- Foot under an oil transformer's tank, on which the transformer slides along two rails and is then bolted down. Two feet run across the rails, 330 mm either side of the tank's middle.
- The tank's floor is 500 mm wide in the foot's direction.
- The rails' centre lines lie 330 mm either side of the middle, beyond that floor; their tops are 60 mm wide. M16 bolts come up through the rails there.
- Cooling fins overhang the bolts, starting 81 mm above the floor's underside. Nuts come in from the foot's end.
- A leak tray's edge stands 17 mm above the rails, across their ends too. The transformer comes in over it, 25 mm above the rails, and is let down on them. The tank must stay above it, so as not to take up the tray's volume.
- One foot takes an earth boss, 35 mm across, on its outer side, over a rail.
- Load: 1,950 kg (estimated), 4.8 kN on each crossing.
- 400 a year.

The nuts have to sit under the fins and still be reached, so the foot is a channel that opens upward. Its ends stand out past the tank's floor, and a nut and spanner go in along it.

I fold it from 5 mm S235, 100 mm wide and 48 mm high. The height keeps the tank's floor 48 − 17 = 31 mm above the tray's edge. It also leaves 38 mm of flat side above the bend, enough for the 35 mm earth boss.

The length of 760 mm reaches 20 mm past the outer edge of each rail. Between the edge of the tank's floor and the rail's middle the foot is a bracket 80 mm long: 4,780 × 80/5,830 = 66 MPa.

The bends have an outer radius of 10 mm. They lie along both leading edges, so the foot doesn't dig in as it slides along the rails. It can't ride onto them from outside: the tray's edge stands 17 mm higher, more than the bends can climb. The transformer must be lifted over that edge before it is let down on the rails. Two holes of 18 mm take the M16 bolts.

The part in OpenSCAD (millimetres):

```openscad
// Tank skid.

$fn = 96;

CLEAR_16 = 18;
RAIL_GAUGE = 660;
SKID = [100, 48, 5];
SKID_L = 760;

width = SKID[0];
height = SKID[1];
t = SKID[2];
eps = 0.1;

// Upright rectangle standing on y = 0, with its two bottom corners rounded.
module round_bottom(width, height, r) {
    hull() {
        for (x = [-1, 1] * (width / 2 - r))
            translate([x, r]) circle(r);
        translate([-width / 2, r]) square([width, height - r]);
    }
}

// Section of sheet folded into a channel, with the inside radius r.
module folded(width, height, t, r) {
    difference() {
        round_bottom(width, height, r + t);
        translate([0, t]) round_bottom(width - 2 * t, height - t + eps, r);
    }
}

difference() {
    rotate([90, 0, 0])
        linear_extrude(SKID_L, center = true)
            folded(width, height, t, t);
    for (y = [-1, 1] * RAIL_GAUGE / 2)
        translate([0, y, 0]) cylinder(d = CLEAR_16, h = 20, center = true);
}
```
